- Needed: 1.2 million a year, one for each end of a motor's twelve stator teeth. The same piece serves both ends.
- It keeps the coil off the steel and guides the wire. Datum: stack end z = 0, motor axis x = 0, tooth along x; mm.
- Tooth 6.5 wide, its slot from x = 24.2 to 32.5, its tip 9.8 wide. In the last 3.0 the steel is set back: 4.8 wide to the bore, slot to x = 33.35. Dimples, 1.5 across and 0.25 high, stand at x = 26.8 and 30.2.
- A PET liner, 0.25 thick, covers each slot wall; it begins 0.2 inside the stack's end.
- Coil: 34 turns of 0.81 wire, up to 5.8 high, under tension.
- Two 0.8 pins at x = 33.5, y = ±6.55, pressed in 3.4 deep. A circuit board rests at z = 6.
- At one end a housing rib, 2.6 wide, reaches in to x = 33.9 and z = 1.3 to clock the stator.
- Housing wall at radius 36.2; potting mandrel at radius 23.05.
- 310 V; about 120 °C.

It must insulate, stand the pull of the wire and keep its shape at 120 °C. Glass-filled, flame-retardant PBT does that and moulds in thin walls.

The wire turns over a saddle 7.0 wide and 1.55 high, with corners of 1.5 so that it bends gently. Two cheeks hold the layers in. The inner one is 4 high; only the first layer runs right up to it. The outer one is 4.3, with a middle part that rises to 6: it backs the top layers and carries the board just clear of the coil.

Skirts 0.8 thick run 2.9 down into the set-back sheets, so the corner of the steel is covered without taking slot room.

Posts 2.5 square hold the pins. A slot beside the saddle brings the first lead in under the turns. Two fins stand 2.9 apart for the housing's rib.

The foot's rim has a flat at x = 35.4 for the gate, so its stub has 0.8 of room inside the housing.

The model, in build123d:

```python
"""Insulator. The end of a coil former: a saddle between two cheeks, with a skirt down each slot wall, under the liner, and posts for two pins."""

from build123d import *

DRAFT = 1
STATOR_BORE = 46
STACK_Z, STACK_L = 21, 40
SHEET = 0.5  # laminations
STACK_END = STACK_Z + STACK_L
YOKE_X, TOOTH_W, TIP_ROOT_X, TIP_X, TIP_W = 32.5, 6.5, 24.2, 23.3, 9.8
SLOT_R = 0.5
END_SHEETS = 6
SKIRT_T = 0.8
INTERLOCKS, INTERLOCK_D, INTERLOCK_H = (26.8, 30.2), 1.5, 0.25
FILM = 0.25
SADDLE_H, SADDLE_R = 1.55, 1.5
CHEEK_T, OUTER_CHEEK, INNER_CHEEK, BOARD_REST = 1.2, (16.6, 4.3), (11.2, 4), (7, 6)  # width, height
FOOT_D, FOOT_T, LEAD_SLOT_W, LEAD_SLOT_FLOOR = 72, 1, 1.2, 0.4
GATE_FLAT_X = 35.4  # a flat on the foot's rim leaves 0.8 for the gate's vestige inside the housing's cast bore
KEYWAY_W, FIN = 2.9, (2.1, 1.2, 3.5)  # two fins behind the cheek take the housing's key
PIN, PIN_X, PIN_PROUD, PIN_POST = (0.8, 7), 33.5, 0.7, 2.5  # terminal pins
WIRE_PITCH = 0.85
WIRE_GAP = 0.45
LAYERS = [range(0, 9), range(7, -1, -1), range(1, 8), range(6, -1, -1), range(1, 4)]  # 34 turns: each layer's rows, from the yoke
LEAD_R = 0.8
RING_BOARD, RING_BOARD_Z = (47, 71, 1.2), STACK_END + BOARD_REST[1]  # the rotor passes through it
PIN_END = RING_BOARD_Z + RING_BOARD[2] + PIN_PROUD
RESIN_BORE = 46.1
ROW_0, LAYER_0 = YOKE_X - FILM - WIRE_GAP, TOOTH_W / 2 + FILM + WIRE_GAP
PIN_Y = LAYER_0 + (len(LAYERS) - 1) * WIRE_PITCH - LEAD_R
START_PIN, FINISH_PIN = (PIN_X, PIN_Y), (PIN_X, -PIN_Y)
UP = (Align.CENTER, Align.CENTER, Align.MIN)


def level(z):
    return Plane.XY.offset(z)


def outline(points):
    """A sketch from corners (x, y) or (x, y, radius)."""
    with BuildSketch() as sketch:
        Polygon(*[p[:2] for p in points], align=None)
        for p in points:
            if len(p) > 2:
                fillet(sketch.vertices().sort_by_distance((p[0], p[1], 0))[0], p[2])
    return sketch.sketch


outer, inner, saddle_w = YOKE_X - FILM, TIP_X + CHEEK_T, TOOTH_W + 2 * FILM
back, side, end = YOKE_X + SKIRT_T, TOOTH_W / 2 - SKIRT_T, OUTER_CHEEK[0] / 2 - 0.1
with BuildPart() as insulator:
    with BuildSketch():
        add(outline([(STATOR_BORE / 2 - 1, side), (back, side, SLOT_R + 0.1), (back, end), (YOKE_X, end), (YOKE_X, TOOTH_W / 2, SLOT_R), (TIP_ROOT_X, TOOTH_W / 2, SLOT_R),
                     (TIP_X, TIP_W / 2), (STATOR_BORE / 2 - 1, TIP_W / 2)]))
        Circle(RESIN_BORE / 2, mode=Mode.SUBTRACT)
        mirror(about=Plane.XZ)
    extrude(amount=0.1 - END_SHEETS * SHEET)
    chamfer(insulator.edges().group_by(Axis.Z)[0].filter_by(lambda edge: abs(abs(edge.center().Y) - side) < 0.01), 0.3)
    extrude(Plane.YZ.offset(inner - CHEEK_T / 2) * outline([(-saddle_w / 2, 0), (saddle_w / 2, 0), (saddle_w / 2, SADDLE_H, SADDLE_R), (-saddle_w / 2, SADDLE_H, SADDLE_R)]), outer - inner + CHEEK_T)
    for x, (width, height) in ((outer + CHEEK_T / 2, OUTER_CHEEK), (outer + CHEEK_T / 2, BOARD_REST), (inner - CHEEK_T / 2, INNER_CHEEK)):
        with BuildSketch():
            with Locations((x, 0)):
                Rectangle(CHEEK_T, width)
        extrude(amount=height, taper=DRAFT)
    with BuildSketch():
        Circle(FOOT_D / 2)
        with Locations((outer + CHEEK_T / 2, 0)):
            Rectangle(GATE_FLAT_X - outer - CHEEK_T / 2, 2 * end, align=(Align.MIN, Align.CENTER), mode=Mode.INTERSECT)
    extrude(amount=FOOT_T)
    # posts for the pins, fins for the housing's key, a slot for the first lead, room for the last sheet's dimples
    with BuildSketch():
        with Locations(START_PIN, FINISH_PIN):
            Rectangle(PIN_POST, PIN_POST)
    extrude(amount=OUTER_CHEEK[1], taper=DRAFT)
    with BuildSketch():
        with Locations((outer + CHEEK_T - 0.2, 0)), GridLocations(0, KEYWAY_W + FIN[1], 1, 2):
            Rectangle(*FIN[:2], align=(Align.MIN, Align.CENTER))
    extrude(amount=FIN[2], taper=DRAFT)
    with Locations(level(OUTER_CHEEK[1])), Locations(START_PIN, FINISH_PIN):
        Hole(PIN[0] / 2, STACK_END + OUTER_CHEEK[1] - PIN_END + PIN[1])
    with BuildSketch(level(LEAD_SLOT_FLOOR)):
        with Locations((ROW_0 + 0.4, (saddle_w + LEAD_SLOT_W) / 2)):
            Rectangle(PIN_X + LEAD_R - ROW_0, LEAD_SLOT_W - 0.02, align=(Align.MIN, Align.CENTER))
    extrude(amount=BOARD_REST[1], taper=-DRAFT, mode=Mode.SUBTRACT)
    with Locations((outer, (saddle_w + LEAD_SLOT_W) / 2)):
        Box(2 * FILM, LEAD_SLOT_W - 0.02, LEAD_SLOT_FLOOR, align=UP, mode=Mode.SUBTRACT)
    with Locations(*[(x, 0) for x in INTERLOCKS]):
        Cylinder(INTERLOCK_D / 2 + 0.2, INTERLOCK_H + 0.1, align=UP, mode=Mode.SUBTRACT)

result = insulator.part
```
